Joins a busway's earth conductor to its aluminium housing. One shape serves both ends: fixed at the front, sliding at the rear. Heights in mm from the conductor's lower edge, lengths from the lug's middle.
- Conductor: two copper cheeks, 3.5 apart, cut down to height 17 over a length of 56.
- Housing: channel 11.7 wide; bare roof at height 29.5, 3.5 thick, with a 5.5 hole at the middle for an M5 x 12 screw on a 1 mm washer.
- Front: four 3 mm rivets at -19, -10, 10 and 19, height 11; 10.2 kA for 0.5 s and 1,200 N lengthwise.
- Rear: the conductor slides 4 each way; a wave washer, 10 across and 0.5 thick when flat, presses at height 11.
- An insulating sleeve, cut away over a length of 49 above height 6.7, is held lengthwise by the lug.

Yearly need: 20,000.

The lug carries fault current between copper and aluminium, so it is copper, tinned to keep both faces from corroding. It is sawn from 10 mm flat bar, and both flanks of the tongue are milled in one set-up, so that they stay parallel.

The head is 48 mm long, 10 mm wide and 12 mm high. Its top bears on the roof over 480 - 24 = 456 mm², or 22 A/mm² at 10.2 kA. The length leaves 4 mm of slide at each end of the 56 mm cut, and 0.5 mm at each end in the sleeve.

Of the 12 mm screw, 7.5 mm reaches the lug. The thread is 9 mm deep in a 10.5 mm hole, so the screw can't bottom.

The tongue is 3.5 mm thick and fills the gap between the cheeks. Four rivets in double shear see 1,200 / 64 = 19 MPa. A seat 10.5 mm across and 0.5 mm deep in one flank takes the wave washer, which pulls the far cheek onto the tongue.

The model, in CadQuery:

```python
"""Earth lug."""

import cadquery as cq

GAP = 3.5
BAR_H = 27
BAR_Z = 14
RIVET_Z = 11  # above the conductor's lower edge
RIVET_HOLE = 3.2
SLEEVE_WALL = 1.2
SLEEVE_PLAY = 0.3
HEADROOM = 0.4  # more play over a conductor's back than beside its cheeks
SLEEVE_H = BAR_H + HEADROOM + SLEEVE_PLAY + SLEEVE_WALL
SLIDE_PLAY = 0.6
ROOF = BAR_Z + SLEEVE_H + SLIDE_PLAY
EARTH_SCREW = 5
WAVE_H = 0.5
LUG_L, LUG_W, LUG_HEAD, LUG_PLAY = 48, 10, 12, 0.5
LUG_TOP, LUG_TAPPED, LUG_CORE, LUG_DRILLED = ROOF - BAR_Z, 9, 4.2, 10.5
LUG_RIVETS, WAVE_SEAT_D = (-19, -10, 10, 19), 10.5

lug = cq.Workplane("XY", origin=(0, 0, LUG_TOP - LUG_HEAD)).box(
    LUG_W, LUG_L, LUG_HEAD, centered=(True, True, False)
)
tongue = cq.Workplane("XY", origin=(0, 0, LUG_PLAY)).box(
    GAP, LUG_L, LUG_TOP - LUG_PLAY, centered=(True, True, False)
)
lug = (
    lug.union(tongue)
    .faces(">Z").workplane().hole(EARTH_SCREW, LUG_TAPPED)
    .faces(">Z").workplane().hole(LUG_CORE, LUG_DRILLED)
)
lug = (
    lug.copyWorkplane(cq.Workplane("YZ", origin=(GAP / 2, 0, 0)))
    .pushPoints([(y, RIVET_Z) for y in LUG_RIVETS])
    .hole(RIVET_HOLE, GAP)
    .pushPoints([(0, RIVET_Z)])
    .hole(WAVE_SEAT_D, WAVE_H)
)

result = lug
```
